Each tooth of a wound stator needs an insulator at both ends that leads the wire round and keeps it in place; that makes 144,000 a year. Heights count from the stack's end face, radii from the motor's axis. The tooth is 7 mm wide between radii 28 and 38.5, with 1.6 mm holes on its middle line at 27.3 and 40.5. Paper liners stand 3 mm out of the stack along both flanks.

Forty turns of 1.04 mm wire lie between radii 28.3 and 38.2, in a bundle 4.8 mm thick. At the rear end, two terminal pins with ribbed shanks, 1.24 mm over the ribs, stand 40.1 out along the tooth's middle line, 4.5 mm to each side, with their seats at height 14. They are soldered later. The stator's bore, radius 25.8, stays clear. The winding runs at 125 °C, and the stator is once dropped into a housing at 200 °C.

Solder heat and a 200 °C housing are too much for the common nylons, so I mould it in PPS with 40% glass. One part serves both ends; the front ones leave their pin sockets empty.

A foot 3.5 mm high stands between the paper cuffs and lifts the wire clear of their edges. On it sits a half-round saddle of 3.78 mm radius, so the wire comes off the liner and round the end without a step. Two cheeks, 10 mm apart, hold the nine wires of a layer. They rise to 14 mm, almost 2 mm above the finished coil.

Two tapered pegs, 1.4 mm at the tip and 1.64 at the root, wedge in the tooth's holes and stop the cap from turning. Two posts on the outer cheek's back have 1.15 mm sockets, 3.5 deep, where only the pins' ribs bite, as PPS is brittle. The saddle is cored from below to keep the walls even.

The model, in build123d:

```python
"""Tooth cap."""

import functools
import math
from build123d import *

TEETH = 12
TOOTH_PITCH = 360 / TEETH
TOOTH_W, SLOT_OPENING, SLOT_CORNER = 7, 2.4, 0.5
SHOE_TIP, SHOE_ROOT, YOKE = 26.2, 28, 38.5  # from the axis, along the middle of a tooth
PEG_D, PEG_L, PEGS_OUT = 1.6, 2.8, (27.3, 40.5)
LINER_T = 0.25
LINER_CUFF = 3
LINER_PLAY = 0.03
SADDLE_R = TOOTH_W / 2 + LINER_PLAY + LINER_T
COIL_INNER = 28.3
COIL_OUTER = 38.2
FOOT_H, FOOT_PLAY = LINER_CUFF + 0.5, 0.05  # a cap's foot stands between the cuffs
CAP_H, CAP_WALL, CAP_DRAFT, INNER_CHEEK_W, OUTER_CHEEK_W = 14, 1.8, 1, 12.8, 19
POST_D, POST_OUT, POST_SIDE = 3.6, 40.1, 4.5
PIN_GRIP = 3.5
PIN_SOCKET = 1.15


def slope(length, angle):
    return length * math.tan(math.radians(angle))


def outline(corners):
    """The outline through (x, y, corner radius) points."""
    with BuildSketch() as flat:
        Polygon(*[corner[:2] for corner in corners], align=None)
        for x, y, radius in corners:
            if radius:
                fillet(flat.vertices().sort_by_distance((x, y, 0))[0], radius)
    return flat.sketch


UP = (Align.CENTER, Align.CENTER, Align.MIN)
DOWN = (Align.CENTER, Align.CENTER, Align.MAX)


def slot_edge(out, gap):
    """How far beside the middle of the tooth a point lies that keeps gap from the middle of the slot."""
    return slope(out, TOOTH_PITCH / 2) - gap / math.cos(math.radians(TOOTH_PITCH / 2))


def tooth_side():
    """From the tip of the shoe along the flank to the root of the yoke."""
    return [(SHOE_TIP, slot_edge(SHOE_TIP, SLOT_OPENING / 2), 0.3), (SHOE_ROOT, TOOTH_W / 2, SLOT_CORNER), (YOKE, TOOTH_W / 2, SLOT_CORNER)]


POSTS = [(POST_OUT, -POST_SIDE), (POST_OUT, POST_SIDE)]  # the start and the finish of a coil


@functools.cache
def tooth_cap_body():
    """A foot between the liners' cuffs, a saddle for the end turns between two cheeks, and two posts for the terminal pins."""
    inner, outer = COIL_INNER - FOOT_PLAY - CAP_WALL / 2, COIL_OUTER + FOOT_PLAY + CAP_WALL / 2
    flank, back, wing = TOOTH_W / 2 - FOOT_PLAY, POST_OUT + POST_D / 2 + 0.3, OUTER_CHEEK_W / 2
    side = [(SHOE_TIP + FOOT_PLAY, tooth_side()[0][1] - 0.2, 0.3), (SHOE_ROOT - FOOT_PLAY, flank, 0.8), (YOKE + FOOT_PLAY, flank, SLOT_CORNER), (YOKE + FOOT_PLAY, wing + 0.2, 0.4),
            (POST_OUT + 0.5, wing + 0.2, 0.8), (back, POST_SIDE + POST_D / 2, 0.8)]
    with BuildPart() as cap:
        extrude(Plane.XY.offset(FOOT_H).reverse() * outline([*[(x, -y, radius) for x, y, radius in side], *reversed(side)]), FOOT_H, taper=CAP_DRAFT)
        with BuildSketch(Plane((inner, 0, FOOT_H), x_dir=(0, 1, 0), z_dir=(1, 0, 0))):
            Circle(SADDLE_R)
            split(bisect_by=Plane.XZ, keep=Keep.BOTTOM)
        extrude(amount=outer - inner)
        for out, width in ((inner, INNER_CHEEK_W), (outer, OUTER_CHEEK_W)):
            with BuildSketch(Plane.XY.offset(FOOT_H)), Locations((out, 0)):
                RectangleRounded(CAP_WALL, width, 0.6)
            extrude(amount=CAP_H - FOOT_H, taper=CAP_DRAFT)
        with Locations(*[(x, y, FOOT_H) for x, y in POSTS]):
            Cone(POST_D / 2, POST_D / 2 - slope(CAP_H - FOOT_H, CAP_DRAFT), CAP_H - FOOT_H, align=UP)
    return cap.part


with BuildPart() as cap:
    add(tooth_cap_body())
    # two tapered pegs wedge in the stack and clock the cap
    with Locations(*[(out, 0) for out in PEGS_OUT]):
        Cone(PEG_D / 2 - 0.1, PEG_D / 2 + 0.02, PEG_L, align=DOWN)
    with BuildSketch(), Locations(((COIL_INNER + COIL_OUTER) / 2, 0)):
        RectangleRounded(COIL_OUTER - COIL_INNER - 1, TOOTH_W - 2 * CAP_WALL, 1)
    extrude(amount=FOOT_H + SADDLE_R - CAP_WALL, taper=CAP_DRAFT, mode=Mode.SUBTRACT)
    with Locations(*[(x, y, CAP_H) for x, y in POSTS]):
        Cylinder(PIN_SOCKET / 2, PIN_GRIP, align=DOWN, mode=Mode.SUBTRACT)

result = cap.part
```
